The spindle passes a handle's quarter turn through a cabinet door to the cam behind. Datum: the door's front surface on the turning axis. A lever swings on a 3 mm pin 2 mm above the axis and 5.5 mm forward, between cheeks 13.9 mm apart; a spring 5.5 mm across and 7.8 mm long sits round the pin. At 40° the lever's heel lands on a face 2.2 mm forward. The housing offers a 21.5 mm counterbore with its seat 0.3 mm back, a 14.25 mm bore ending 18.5 mm back, and a groove for a 14 × 2 O-ring. Behind it go a 2.5 mm washer and a 4 mm cam, both with 8.15 mm square holes, held by an M5 screw. Pulling the lever with 100 N puts 1.6 kN on the pin; turning it against its stop gives 10 N m. 10,000 a year, indoors.

Fork, flange, shank and square follow one another along one axis, which suits a zinc die casting; only the pin's bore and the M5 thread are machined.

The fork's ears are 2.4 mm thick and 8.4 mm apart, so the spring fits between them and the pair fits between the lever's cheeks. Each ear takes 0.8 kN from the pin: 800 / (3 × 2.4) = 111 MPa in bearing. A sloping buttress backs the ears on the lever's side. The pin is free in a 3.2 mm bore.

The flange, 21 × 2.5 mm, seats in the housing and takes the lever's heel. The 14 mm shank squeezes the O-ring, whose friction holds the spindle where it is left. The shoulder lies 0.4 mm beyond the bore's end, so tightening the screw does not jam the spindle.

The 8 mm square is 6 mm long, shorter than washer and cam together, so the screw clamps them. A 7.5 mm core from the front keeps the shank's wall near 3.5 mm.

The model, in CadQuery:

```python
"""Spindle."""

from math import cos, radians, sin
import cadquery as cq

DRAFT = 1
CAST_R = 0.4
M5 = 5
BOSS_L = 18.5
LEVER_FACE = 10.5
PIVOT_Y = 2
PIVOT_Z = 5.5
PIVOT_BORE_D = 3.2
EAR_R, EAR_T, EAR_SLOPES, FORK_GAP = 3, 2.4, (45, 88), 8.4
FLANGE_D, FLANGE_T, FLANGE_Z = 21, 2.5, 2.2
SHANK_D = 14
SHANK_DRAFT = 0.5
END_PLAY = 0.4
FLANGE_SEAT, SHOULDER_Z = FLANGE_Z - FLANGE_T, -BOSS_L - END_PLAY
SPINDLE_CORE_D, SPINDLE_CORE_H = 7.5, 16
SQUARE = 8
SQUARE_L = 6


def both(value):
    return (-value, value)


def level(z):
    return cq.Workplane("XY", origin=(0, 0, z))


def spindle_casting():
    toe, heel = [(EAR_R + (PIVOT_Z - FLANGE_Z) * cos(radians(slope))) / sin(radians(slope)) for slope in EAR_SLOPES]
    toe_slope, heel_slope = [radians(slope) for slope in EAR_SLOPES]
    side = (  # round about the pin, with a buttress under the lever
        cq.Workplane("YZ")
        .moveTo(PIVOT_Y - toe, FLANGE_Z)
        .lineTo(PIVOT_Y + heel, FLANGE_Z)
        .lineTo(PIVOT_Y + EAR_R * sin(heel_slope), PIVOT_Z + EAR_R * cos(heel_slope))
        .threePointArc(
            (PIVOT_Y, PIVOT_Z + EAR_R),
            (PIVOT_Y - EAR_R * sin(toe_slope), PIVOT_Z + EAR_R * cos(toe_slope)),
        )
        .close()
        .extrude(FLANGE_D, both=True)
    )
    ears = (
        level(FLANGE_Z)
        .pushPoints([(x, PIVOT_Y) for x in both((FORK_GAP + EAR_T) / 2)])
        .rect(EAR_T, FLANGE_D)
        .extrude(LEVER_FACE, taper=DRAFT)
        .intersect(side)
    )
    # the inside corners: the feet of the ears and the top of the shank
    reach = SHANK_D / 2 + 0.1
    roots = cq.selectors.BoxSelector(
        (-reach, -reach, FLANGE_SEAT - 0.1), (reach, reach, FLANGE_Z + 0.1), boundingbox=True
    )
    square = cq.Sketch().rect(SQUARE, SQUARE).vertices().fillet(0.8)
    return (
        level(FLANGE_SEAT)
        .circle(FLANGE_D / 2)
        .extrude(FLANGE_T, taper=DRAFT)
        .union(ears)
        .copyWorkplane(level(FLANGE_SEAT))
        .circle(SHANK_D / 2)
        .extrude(SHOULDER_Z - FLANGE_SEAT, taper=SHANK_DRAFT)
        .edges(roots)
        .fillet(CAST_R)
        .copyWorkplane(level(SHOULDER_Z))
        .placeSketch(square)
        .extrude(-SQUARE_L, taper=DRAFT)
        .copyWorkplane(level(FLANGE_Z))
        .circle(SPINDLE_CORE_D / 2)
        .cutBlind(-SPINDLE_CORE_H, taper=2 * DRAFT)
    )


result = (
    spindle_casting()
    .copyWorkplane(cq.Workplane("YZ", origin=(0, PIVOT_Y, PIVOT_Z)))
    .circle(PIVOT_BORE_D / 2)
    .cutThruAll()
    .copyWorkplane(level(SHOULDER_Z))
    .circle(M5 / 2)
    .cutThruAll()
)
```
